This part is the upper end stop of a hand-driven screw lift. A bronze nut climbs a Tr20x4 screw, carrying an arm, and has to stop against something fixed to the screw's top end.

Above the thread the screw steps down to 14.97 mm for its last 18 mm, and that end may be drilled. The nut's top face is 31 mm across and flush with the arm, whose bore round it is 32 mm. The stop must touch the nut alone, so that a hand at the wheel can't strain the arm. The nut is screwed on over this end, so the stop is fitted afterwards and must come off for repair.

With 50 N on the handwheel the screw gets 17 N m, which presses the nut on the stop with up to 17 / (0.009 x 0.23) = 8.2 kN. It works in wood dust. We need 150 a year.

A plain ring, 30 mm across, stays inside the arm's 32 mm bore, so the nut meets it and the arm doesn't. The force then runs from nut to collar to screw and back through the thread.

It is 18 mm long, like the screw's end, and its 15 mm bore slides over that end until it rests on the step.

A 6 mm spring pin through collar and screw holds it. A set screw would rely on friction against 8.2 kN. The pin bears on 7.5 mm of wall at each side, 8,200 / (2 x 7.5 x 6) = 91 MPa, which C45 carries. Its hole lies at half length, with 6 mm of metal to either end. Driving the pin out frees the collar for repair.

The ring is turned, cross-drilled and blackened.

CAD program (build123d, mm):

```python
"""Lift collar."""

from build123d import *

LIFT_THREAD = 20
LEAD = 4
LIFT_CORE = LIFT_THREAD - LEAD - 1
LIFT_COLLAR = (30, 18)
LIFT_PIN = 6
RIGHT = (1, 0, 0)
LEFT = (-1, 0, 0)
BACK = (0, 1, 0)
UP = (0, 0, 1)
CUT = Mode.SUBTRACT
STANDING = (Align.CENTER, Align.CENTER, Align.MIN)


def facing(point, way, across=None):
    """A place whose z points along way, and whose x along across."""
    return Plane(origin=point, z_dir=way, x_dir=across or (BACK if way[0] else RIGHT)).location


def bosses(points, way, d, length, mode=Mode.ADD):
    with Locations(*[facing(p, way) for p in points]):
        Cylinder(d / 2, length, align=STANDING, mode=mode)


def holes(points, way, d, depth):
    bosses(points, way, d, depth, CUT)


def turned(profile, mode=Mode.ADD):
    """A profile of (diameter, z), revolved about z."""
    with BuildSketch(Plane.XZ) as sketch:
        Polygon(*[(d / 2, z) for d, z in profile], align=None)
    revolve(sketch.sketch, Axis.Z, mode=mode)


def shaft(start, steps, lead_in=1.0):
    """Steps of (diameter, z at which it ends), chamfered at both ends."""
    profile, z = [(0, start), (steps[0][0] - 2 * lead_in, start)], start + lead_in
    for d, end in steps:
        profile += [(d, z), (d, end)]
        z = end
    turned(profile[:-1] + [(d, z - lead_in), (d - 2 * lead_in, z), (0, z)])


d, height = LIFT_COLLAR
with BuildPart() as collar:
    shaft(-height / 2, [(d, height / 2)])
    holes([(0, 0, -height / 2)], UP, LIFT_CORE, height)
    holes([(d / 2, 0, 0)], LEFT, LIFT_PIN, d)

result = collar.part
```
